The back of a sprung fibre plug needs an end piece that holds the spring in and carries the boot. All sizes are in mm from the frame's nose, running back.

1. The frame's bore is 4.4 at 6.2, widening to 4.6 at its rear end, 19. Its side walls spring, and each has a window 2.2 high from 15.9 to 17.5. Outside it is 5.45 square with corner radii of 1.6 at the top and 0.6 at the bottom, and a sleeve with a 5.59 bore slides over it and over this piece.
2. The spring, 4 across and 3 inside, seats at 15.2 and pushes back with up to 11.3 N.
3. A stem 2.6 across reaches 16.2 at rest. It slides back and must stop after 1.0.
4. A 0.9 lead passes through the middle.
5. The soft boot starts at 20.2. Its socket is 3.2 across and 4.3 deep, with a groove 3.8 across from 22.5.

Fitted once, without tools, in 1,650,000 plugs a year. V-0, up to +85 °C.

It carries a constant spring load at up to 85 °C, so creep matters. PBT-GF30 V0 resists it and moulds well in the 0.8 mm wall of the nose. The halves of the mould form barbs and bead; slides form the stepped bore.

The nose is 4.4 mm across and starts at 15.2, as the spring's seat. Its 2.8 mm bore guides the stem with 0.1 mm a side. At 17.2 the bore steps down to 1.1 mm, which stops the stem after 1.0 mm and still passes the lead.

Two barbs 2 mm high rise to 5.4 mm across and catch the frame's windows by 0.4 mm a side. They bear 11.3 / (2 x 2 x 0.4) = 7 MPa.

Behind the frame, a plate of the same outline passes inside the sleeve. It sits 0.2 mm clear of the frame's end, so the piece can be pushed a little too far and the barbs always drop in.

The tail is 3.2 mm across. Its 3.8 mm bead has a long slope at the back for the boot to ride over.

The model, in OpenSCAD:

```openscad
// Rear body.

$fn = 96;

DRAFT = 0.5;
PLAY = 0.1;
FRAME_W = 5.45;  // the frame's outline; with 2% of swell the frame still slides in the sleeve
FRAME_H = 5.45;
TOP_R = 1.6;  // the unlike corners, top and bottom, key the frame in the sleeve
LOW_R = 0.6;
FRAME_L = 19;
SEAT_Z = 6.2;
REAR_BORE = 4.4;
BARB_H = 2;
BARB_Z = 16;
BARB_END = 17.5;
SNAP = 0.4;
LAND = 0.4;
COLLAR_L = 3;
STEM_D = 2.6;
STEM_L = 7;
STEM_BORE = 1.1;
CHAMFER = 0.15;  // leads it into the frame and over the stem
TRAVEL = 1;  // of the stem
SPRING_L = 6;
SPRING_Z = SEAT_Z + COLLAR_L;
BODY_Z = SPRING_Z + SPRING_L;
STOP_Z = SPRING_Z + STEM_L + TRAVEL;
PLATE_Z = FRAME_L + 2 * PLAY;  // the rear body goes in past its place, so that the barbs always drop in
BOOT_Z = 20.2;
SPIGOT_D = 3.2;
SPIGOT_END = 24.5;
BEAD_D = 3.8;
BEAD_Z = 22.5;
eps = 0.01;

// A round body about z from the [diameter, z] corners of its half section.
module turned(corners) {
    rotate_extrude()
        polygon([for (c = corners) [c[0] / 2, c[1]]]);
}

// A size after that length of draft on both sides.
function widened(size, length) = size + 2 * length * tan(DRAFT);

// The rear body's tail, whose bead holds the boot.
spigot = [
    [SPIGOT_D, BOOT_Z], [SPIGOT_D, BEAD_Z], [BEAD_D, BEAD_Z], [BEAD_D, BEAD_Z + LAND],
    [SPIGOT_D, SPIGOT_END - LAND], [SPIGOT_D, SPIGOT_END]
];

guide = STEM_D + 2 * PLAY;
barb_d = widened(REAR_BORE, BARB_END - SEAT_Z) + 2 * SNAP;

module barbs() {
    intersection() {
        turned([
            [0, BARB_Z], [REAR_BORE, BARB_Z], [barb_d, BARB_END - LAND], [barb_d, BARB_END], [0, BARB_END]
        ]);
        cube([barb_d + 1, BARB_H, 2 * BARB_END + 1], center = true);  // two barbs are left of the ring
    }
}

module plate() {
    translate([0, 0, PLATE_Z])
        linear_extrude(BOOT_Z - PLATE_Z)
            hull()
                for (side = [-1, 1]) {
                    translate([side * (FRAME_W / 2 - TOP_R), FRAME_H / 2 - TOP_R]) circle(TOP_R);
                    translate([side * (FRAME_W / 2 - LOW_R), LOW_R - FRAME_H / 2]) circle(LOW_R);
                }
}

module bore() {
    bore_end = widened(STEM_BORE, SPIGOT_END - STOP_Z);
    turned([
        [0, BODY_Z - eps], [guide + 2 * (CHAMFER + eps), BODY_Z - eps], [guide, BODY_Z + CHAMFER],
        [guide, STOP_Z], [STEM_BORE, STOP_Z],
        [bore_end, SPIGOT_END], [bore_end, SPIGOT_END + eps], [0, SPIGOT_END + eps]
    ]);
}

module body() {
    difference() {
        union() {
            turned(concat(
                [[0, BODY_Z], [REAR_BORE - 2 * CHAMFER, BODY_Z], [REAR_BORE, BODY_Z + CHAMFER], [REAR_BORE, BOOT_Z]],
                spigot,
                [[0, SPIGOT_END]]
            ));
            barbs();
            plate();
        }
        bore();
    }
}

body();
```
